- The bright metal frame round a microphone's head. It must let sound through and look polished.
- Sizes are from the point where body axis and pivot axis cross.
- Inside: a wire dome, 59.3 mm across, rounded from 35 mm up. Its rim ring, 61.7 mm across with two flats 60.5 mm apart toward the pivots, lies at pivot level and has an 11.2 mm eye at each pivot.
- Below: a 64 mm housing meets it 2 mm down, with a lip 61.8 mm across and 2 mm high. On each side, lip and wall are cut away in a pocket for the frame's ear; its floor lies 30.6 mm from the body axis where the screw goes in.
- Each pivot: a nut, 8.5 mm round with upright flats 7 mm apart, comes through from inside and must not turn. A 15 mm washer bears 33.6 mm from the axis, under 150 N.
- Each side: one M2.5 countersunk screw into the housing, 2.8 mm rearward and 10.3 mm down. The frame's hole lies 0.1 mm higher, so that the screw's cone draws the seam shut.
- Load: 50 N down on the top.
- Wanted: 50,000 a year.

Thin bars, keyed holes and a bright surface in one piece point to die-cast zinc, buffed and plated in dark chrome. Around the housing's lip the wall is only about 1 mm, which zinc fills well.

A collar, one hoop 31 mm up and two parallel arches make the frame. The arches stand 15.5 mm either side of the middle, and leave most of the dome open. After the dome's room is cut out, the bars are about 2.2 mm deep at hoop and crown. Their sides lean 5 degrees, so that the die's four slides draw off.

Each pivot has an ear 3.2 mm thick. Its hole is 0.2 to 0.3 mm larger than the nut and has the same flats, so the nut can't turn. The ear runs down into a tail for the countersunk screw, which puts pivot and housing joint in one piece of metal. The 50 N on the arches is to be proved on first castings.

CAD program (FreeCAD, mm):

```python
"""Cage."""

from math import radians, sin, sqrt, tan

import FreeCAD as App
import Part
from FreeCAD import Vector

EAR_D = 14
EAR_Y = 33.6
NUT_Y = 30.4
NUT_SHANK = 8.5
NUT_FLATS = 7
NUT_PLAY = 0.2
BODY_R = 32
SEAM_Z = -2
WALL = 2
DRAFT = 1
PLAY = 0.15
COLLAR_Z, COLLAR_EDGE, HOOP_Z, DOME_Z, DOME_R = 5.5, 0.3, 31, 35, 29.7
ARCH_Y, ARCH_R, BAR_W, BAR_DEPTH, BLEND = 15.5, 27.5, 3.6, 7, 0.8
RIM_T = 0.5
EYE_D = 11.2
REBATE_R = 31
REBATE_L = 18
TAIL_X = 2.8
TAIL_Z = -10.2
TAIL_D = 7.8
DECK_Y = 27.7

ORIGIN = Vector(0, 0, 0)
X, Y, Z = Vector(1, 0, 0), Vector(0, 1, 0), Vector(0, 0, 1)


def run(height, angle=DRAFT):
    """How far a wall leans over its height."""
    return height * tan(radians(angle))


def wire(*curves):
    """A wire of curves that follow each other."""
    return Part.Wire([curve.toShape() for curve in curves])


def corner(before, at, after, r):
    """The start, middle and end of the arc that rounds a corner."""
    a = (before - at).normalize()
    b = (after - at).normalize()
    half = a.getAngle(b) / 2
    middle = (a + b).normalize() * (r / sin(half) - r)
    return at + a * (r / tan(half)), at + middle, at + b * (r / tan(half))


def rounded(a, b, c, d, r):
    """A face with four sides, whose corners b and c are rounded."""
    first = corner(a, b, c, r)
    second = corner(b, c, d, r)
    return Part.Face(
        wire(
            Part.LineSegment(a, first[0]),
            Part.Arc(*first),
            Part.LineSegment(first[2], second[0]),
            Part.Arc(*second),
            Part.LineSegment(second[2], d),
            Part.LineSegment(d, a),
        )
    )


def nut_section(y, grow=0):
    """A round with two flats, which face along x."""
    r = (NUT_SHANK + grow) / 2
    x = (NUT_FLATS + grow) / 2
    z = sqrt(r**2 - x**2)
    return wire(
        Part.LineSegment(Vector(x, y, -z), Vector(x, y, z)),
        Part.Arc(Vector(x, y, z), Vector(0, y, r), Vector(-x, y, z)),
        Part.LineSegment(Vector(-x, y, z), Vector(-x, y, -z)),
        Part.Arc(Vector(-x, y, -z), Vector(0, y, -r), Vector(x, y, -z)),
    )


def ear(y, gap=0):
    """The outline of a pivot boss, whose tail takes a collar screw, less gap all round."""
    head = Vector(0, y, 0)
    tail = Vector(TAIL_X, y, TAIL_Z)
    head_r = EAR_D / 2 - gap
    tail_r = TAIL_D / 2 - gap
    along = tail - head
    lean = (head_r - tail_r) / along.Length
    along.normalize()
    across = Vector(-along.z, 0, along.x) * sqrt(1 - lean**2)
    # the tangents touch both rounds in these directions
    n1 = along * lean + across
    n2 = along * lean - across
    return wire(
        Part.Arc(head + n1 * head_r, head - along * head_r, head + n2 * head_r),
        Part.LineSegment(head + n2 * head_r, tail + n2 * tail_r),
        Part.Arc(tail + n2 * tail_r, tail + along * tail_r, tail + n1 * tail_r),
        Part.LineSegment(tail + n1 * tail_r, head + n1 * head_r),
    )


def bullet(low, gap=0):
    """The room in the cage from z = low upward, less gap all round."""
    r = DOME_R - gap
    bottom = Vector(0, 0, low)
    edge = Vector(r + run(DOME_Z - low), 0, low)
    shoulder = Vector(r, 0, DOME_Z)
    top = Vector(0, 0, DOME_Z + r)
    outline = wire(
        Part.LineSegment(bottom, edge),
        Part.LineSegment(edge, shoulder),
        Part.Arc(shoulder, Vector(r / sqrt(2), 0, DOME_Z + r / sqrt(2)), top),
        Part.LineSegment(top, bottom),
    )
    return Part.Face(outline).revolve(ORIGIN, Z, 360)


def rebate():
    """The room under the collar for the lip; it is flat behind the ears."""
    top = RIM_T + PLAY
    grow = run(REBATE_L + top)
    cone = Part.makeCone(REBATE_R + grow, REBATE_R, REBATE_L + top, Vector(0, 0, -REBATE_L))
    flats = Part.makePolygon(
        [
            Vector(-BODY_R, -NUT_Y - grow, -REBATE_L),
            Vector(-BODY_R, NUT_Y + grow, -REBATE_L),
            Vector(-BODY_R, NUT_Y, top),
            Vector(-BODY_R, -NUT_Y, top),
            Vector(-BODY_R, -NUT_Y - grow, -REBATE_L),
        ]
    )
    return cone.common(Part.Face(flats).extrude(X * (2 * BODY_R)))


def eyes(d=EYE_D, y=NUT_Y):
    """A round along the pivot's axis."""
    return Part.makeCylinder(d / 2, 2 * y, Vector(0, -y, 0), Y)


def at_joint(edge):
    """Whether an edge runs round an arch where it meets the collar or the hoop."""
    center = edge.CenterOfMass
    return (
        edge.Length < BAR_DEPTH
        and abs(center.y) > ARCH_Y - BAR_W
        and center.z < HOOP_Z + BAR_W / 2
    )


def bar(crown, across):
    """The section of a bar, inward along x from the middle of its crown."""
    foot = crown - X * BAR_DEPTH
    wide = across * (BAR_W / 2)
    narrow = across * (BAR_W / 2 - run(BAR_DEPTH, 90 - 85))
    return rounded(foot - wide, crown - narrow, crown + narrow, foot + wide, 1)


start = Vector(ARCH_R, -ARCH_Y, 0)
right = Vector(ARCH_R, -ARCH_Y, DOME_Z)
left = Vector(-ARCH_R, -ARCH_Y, DOME_Z)
crest = wire(
    Part.LineSegment(start, right),
    Part.Arc(right, Vector(0, -ARCH_Y, DOME_Z + ARCH_R), left),
    Part.LineSegment(left, Vector(-ARCH_R, -ARCH_Y, 0)),
)
arch = crest.makePipeShell([bar(start, Y).OuterWire], True, False)
arches = arch.fuse(arch.mirror(ORIGIN, Y)).cut(bullet(-EAR_D, BLEND))

# carry the pivots and take the housing's screws
ear_t = EAR_Y - DECK_Y
boss = Part.makeLoft([ear(-DECK_Y), ear(-EAR_Y, run(ear_t, 2))], True)
ears = [boss, boss.mirror(ORIGIN, Y)]

inner = BODY_R - BAR_DEPTH
collar = rounded(
    Vector(inner, 0, SEAM_Z),
    Vector(BODY_R, 0, SEAM_Z),
    Vector(BODY_R, 0, COLLAR_Z),
    Vector(inner, 0, COLLAR_Z + run(BAR_DEPTH, 10)),
    COLLAR_EDGE,
).revolve(ORIGIN, Z, 360)
hoop = bar(Vector(BODY_R, 0, HOOP_Z), Z).revolve(ORIGIN, Z, 360)

cage = collar.fuse(hoop).fuse(arches)
cage = cage.makeFillet(BLEND, [edge for edge in cage.Edges if at_joint(edge)])
cage = cage.fuse(ears)
for hollow in (bullet(-EAR_D), rebate(), eyes(EYE_D + 2 * PLAY)):
    cage = cage.cut(hollow)

for side in (-1, 1):
    # keyed holes for the nuts
    depth = EAR_D / 2
    keyhole = Part.makeLoft(
        [
            nut_section(side * DECK_Y, NUT_PLAY / 2),
            nut_section(side * (DECK_Y + depth), NUT_PLAY / 2 + 2 * run(depth)),
        ],
        True,
    )
    cage = cage.cut(keyhole)

for side in (-1, 1):
    # for ISO 10642 M2.5
    mouth = Vector(TAIL_X, side * EAR_Y, TAIL_Z)
    inward = Vector(0, -side, 0)
    hole = Part.makeCylinder(1.45, 2 * WALL, mouth, inward)
    sink = Part.makeCone(2.9, 0, 2.9, mouth, inward)
    cage = cage.cut(hole.fuse(sink))

result = cage.removeSplitter()
Part.show(result)
```
